Design the scale plate of a 0 to 10 A meter, read through a clear cover by pupils at a bench.

Datum: pointer axis, x across, y up, z 0 on the plate's supports. The pointer's tip reaches 42.5 mm and passes at z 2.0. It sweeps 90°, symmetrical about y, with zero at the left. Marks are needed every 0.5 A: the first 2 A take 14.4°, evenly divided, and the remaining 8 A take 75.6°.

The cover leaves room for x ±38.4 and up to y 49.9. The supporting rim has its inner edges at x ±37.35 and y 48.85. Two ST2.2 screws at (±16, 9.5) hold the plate and a pointer stop each. Each stop has a tab 1.2 x 0.3 mm at (±18.0, 7.3) that must keep it from turning.

The movement, 18.2 mm across, is lowered in after the plate is fixed. Its ears reach 16 mm to each side, within 2.5 mm of y 0. 100,000 a year.

I blank and pierce the plate from 0.5 mm aluminium and paint it white. It measures 76 x 44 mm, so it rests 0.65 mm on the rim at both sides and the top, and clears the cover by about 0.4 mm.

The movement has to pass after the plate is down. A notch of 11.5 mm radius round the axis clears its 9.1 mm radius by 2.4 mm, and the plate's lower edge at y 5.5 stays clear of the ears.

The scale arc has a radius of 40.5 mm, so the pointer's tip overlaps the marks by 2 mm. The closest marks are 3.6° apart, or 2.5 mm. They are 4 mm long every 2 A, 3 mm at the odd amperes and 2 mm at the halves.

The lines are V-grooves engraved through the paint and filled with black. At 0.2 mm deep they are 0.4 mm wide and leave 0.3 mm of metal. The stops' tabs enter 1.3 mm holes, which just clear their 1.24 mm diagonal.

With the 21 marks alone, pupils couldn't tell how many amperes a mark stands for. So I print the figures 0, 2, 4, 6, 8 and 10 in black at the 4 mm marks, once the lines are filled. They are 4 mm high, turned to their marks and centred 36.5 mm from the axis, so they end about 2 mm short of the arc. An "A" of the same height, centred at (0, 25), gives the unit. The two screw holes locate the plate for printing.

CAD program (CadQuery, mm):

```python
"""Dial."""

import math

import cadquery as cq

DIAL_SCREWS = [(-16, 9.5), (16, 9.5)]
SCREW_HOLE = 2.4
DIAL_W, DIAL_T, DIAL_FOOT, DIAL_TOP, NOTCH_R = 76, 0.5, 5.5, 49.5, 11.5
SCALE_R, SWEEP, FIRST_SPAN = 40.5, 90, 14.4  # the first 2 A take less of the arc
TICK_DEPTH, TICK_LENGTHS = 0.2, (4, 2, 3, 2)  # V-grooves of 90 degrees
OVERSWING = 3
KEY_R = 3
KEY_HOLE = 1.3
STOP_ANGLE = math.radians(SWEEP / 2 + OVERSWING)
KEY_HOLES = [
    (x + side * KEY_R * math.cos(STOP_ANGLE), y - KEY_R * math.sin(STOP_ANGLE))
    for side, (x, y) in zip((-1, 1), DIAL_SCREWS)
]
TICKS = [
    (SWEEP / 2 - min(k, 4) * FIRST_SPAN / 4 - max(k - 4, 0) * (SWEEP - FIRST_SPAN) / 16, TICK_LENGTHS[k % 4])
    for k in range(21)
]


def dial_plate():
    return (
        cq.Workplane("XY")
        .center(0, (DIAL_FOOT + DIAL_TOP) / 2)
        .rect(DIAL_W, DIAL_TOP - DIAL_FOOT)
        .extrude(DIAL_T)
        .cut(cq.Workplane("XY").circle(NOTCH_R).extrude(DIAL_T))
        .edges("|Z")
        .fillet(0.5)
        .faces(">Z")
        .workplane(origin=(0, 0, 0))
        .pushPoints(DIAL_SCREWS)
        .hole(SCREW_HOLE)
        .faces(">Z")
        .workplane(origin=(0, 0, 0))
        .pushPoints(KEY_HOLES)
        .hole(KEY_HOLE)
    )


d = TICK_DEPTH
vee = [(0, DIAL_T - d), (2 * d, DIAL_T + d), (-2 * d, DIAL_T + d)]

arc = (
    cq.Workplane("XZ")
    .transformed(rotate=(0, 90 - SWEEP / 2, 0))
    .polyline([(SCALE_R + x, z) for x, z in vee])
    .close()
    .revolve(SWEEP, (0, 0, 0), (0, 1, 0))
)
dial = dial_plate().cut(arc)

for angle, length in TICKS:
    tick = (
        cq.Workplane("XZ")
        .transformed(rotate=(0, angle, 0))
        .workplane(offset=-SCALE_R - length)
        .polyline(vee)
        .close()
        .extrude(length)
    )
    dial = dial.cut(tick)

# The figures at the 4 mm marks and the "A" are black print, so they aren't cut here
result = dial
```
